The motor drive board of a golf trolley needs something under it that carries away the heat of its power chips and holds it up, in a closed plastic housing; 2,500 are needed a year. From the board's centre, its M3 fixings lie at (±80, ±24), (24.5, −24) and (−12, 24) mm, its underside must stand 6 mm above the part, and the heat comes down through a soft pad of 96 × 16 mm along the middle. The part lies on a flat, 3 mm thick plastic floor with 195 × 66 mm of free room, and two 4.2 mm screws at (±54.5, 0) pass through it and the floor into the frame.

Heat arrives on a strip of 96 × 16 mm and has to leave through a plastic floor that conducts badly, so area counts most. A plate of 174 × 60 mm spreads it over nearly seven times the pad's area. Over that area the 3 mm floor adds about 1.7 K/W; under the pad alone it would be over 11.

I use 2 mm aluminium sheet, 5052-H32. It stays flat and is thick enough for self-clinching standoffs, which hold the board at its 6 mm without loose nuts underneath. Their six holes are 4.2 mm across. Two 4.6 mm holes let the frame screws clamp plate and floor together.

The part is a flat outline with holes, so it is cut by laser with no tool to pay for. It stays bare, since paint would only hinder the heat.

The part in FreeCAD (millimetres):

```python
"""Heat spreader."""

import FreeCAD as App
import Part
from FreeCAD import Vector

SIDES = (-1, 1)  # left, right
CLEAR_D = 4.6
BASE_X = 54.5
BOARD_L = 170
BOARD_W = 58
BOARD_HOLES = (80, 24)
SPREADER_T = 2
STANDOFF_D = 4.2
BOARD_PROPS = ((24.5, -24), (-12, 24))  # the board's two fixings between its corners


def board_holes():
    return [*((a * BOARD_HOLES[0], b * BOARD_HOLES[1]) for a in SIDES for b in SIDES), *BOARD_PROPS]


def rounded_plate(length, width, thickness, radius):
    box = Part.makeBox(length, width, thickness, Vector(-length / 2, -width / 2, 0))
    corners = [e for e in box.Edges if abs(e.CenterOfMass.z - thickness / 2) < 1e-6]
    return box.makeFillet(radius, corners)


spreader = rounded_plate(BOARD_L + 4, BOARD_W + 2, SPREADER_T, 3)
holes = [
    Part.makeCylinder(STANDOFF_D / 2, SPREADER_T + 2, Vector(x, y, -1))  # self-clinching standoffs M3
    for x, y in board_holes()
]
holes += [Part.makeCylinder(CLEAR_D / 2, SPREADER_T + 2, Vector(x, 0, -1)) for x in (BASE_X, -BASE_X)]

result = spreader.cut(holes)
Part.show(result)
```
